Design the wall that closes each end of a toy's base box and carries its deck and its sloping front board. Measure y from the deck's centreline, positive to the rear, and z from the table.

- Deck: 3 mm thick, underside at z = 49, from y = −36 to 36. Its slot, 11.8 x 2.9 mm, is centred at y = 0 and runs along y.
- Front board: 3 mm thick, slopes at 45°. Two slots of the same size run down it, centred on its underside at (−48.9, 31.3) and (−67.3, 12.9). The underside's lower end is at y = −79.
- Rear wall: 3 mm thick, centred at y = 29.5. Its tabs, 12 mm high and 3 long, arrive at z = 16 and 38.
- Floor: 3 mm thick, centred at z = 4.5. Its 12 mm tabs arrive at y = −52 and 8.

A child may push the toy sideways with 20 N. It is put together by hand, without glue, and used indoors. We need 40,000 a year.

Every neighbour is a flat plate that meets this wall at a right angle, so a flat piece does the whole job. I cut it by laser from 3 mm plywood, which suits the 2.9 mm slots.

Three tabs, each 12 mm wide and 3 long, go up into the deck and out into the slope. They are 0.2 mm longer and 0.1 mm thicker than their slots, so they hold by pressing. Chamfers of 0.4 mm help a child to start them. The four slots for the rear wall and floor are 11.8 x 2.9 mm for the same grip.

The front edge follows the board's underside, so the board rests on wood between its tabs. The bottom edge is straight and stands on the table for 113 mm. At the rear the wall runs on to y = 36, which leaves 5 mm of wood behind the rear wall's slots. About 3 mm remains under the floor's.

The part in CadQuery (millimetres):

```python
"""End wall, drawn flat: the brief's y runs along x here, and its z along y."""

from math import cos, radians, sin, tan
import cadquery as cq

T = 3  # bought at 2.9 to 3.1
GRIP = 0.2  # a slot's length is this much under its tab: twice the laser's scatter
SHEET_GRIP = 0.1  # and a slot's width this much under the sheet
TAB = 12
TAB_LEAD = 0.4  # lead-in at a tab's corners
DECK_W = 72
DECK_Z = 52  # height of the base
OVERHANG = 5
WALL_H = DECK_Z - T
REAR_WALL_Y = DECK_W / 2 - OVERHANG - T / 2
REAR_END_TABS_Z = (16, 38)
FLOOR_Z = 3
FLOOR_END_TABS_Y = (-52, 8)
SLOPE = 45
SLOPE_TOP_Y = -35.5
CARRIER_H = 65
CARRIER_TABS = (22, 48)  # down the slope


def tab(width=TAB, length=T):
    """A tab that stands on the origin and points along +y."""
    return (
        cq.Workplane("XY")
        .polyline(
            [
                (-width / 2, 0),
                (width / 2, 0),
                (width / 2, length - TAB_LEAD),
                (width / 2 - TAB_LEAD, length),
                (-width / 2 + TAB_LEAD, length),
                (-width / 2, length - TAB_LEAD),
            ]
        )
        .close()
        .extrude(T)
    )


def slot(width=TAB):
    """The press slot for a tab, long along x."""
    return cq.Workplane("XY").rect(width - GRIP, T - SHEET_GRIP).extrude(T)


def under_carrier(down):
    """The brief's y and z of the front board's underside, so far down the slope."""
    s, c = sin(radians(SLOPE)), cos(radians(SLOPE))
    return SLOPE_TOP_Y + T * s - down * c, WALL_H - T * c - down * s


toe, ridge = under_carrier(CARRIER_H - T), under_carrier(-T / tan(radians(SLOPE)))
wall = (
    cq.Workplane("XY")
    .polyline([(toe[0], 0), (DECK_W / 2, 0), (DECK_W / 2, WALL_H), ridge, toe])
    .close()
    .extrude(T)
    .union(tab().translate((0, WALL_H, 0)))
)
for down in CARRIER_TABS:
    y, z = under_carrier(down)
    wall = wall.union(tab().rotate((0, 0, 0), (0, 0, 1), SLOPE).translate((y, z, 0)))
for z in REAR_END_TABS_Z:
    wall = wall.cut(slot().rotate((0, 0, 0), (0, 0, 1), 90).translate((REAR_WALL_Y, z, 0)))
for y in FLOOR_END_TABS_Y:
    wall = wall.cut(slot().translate((y, FLOOR_Z + T / 2, 0)))

result = wall
```
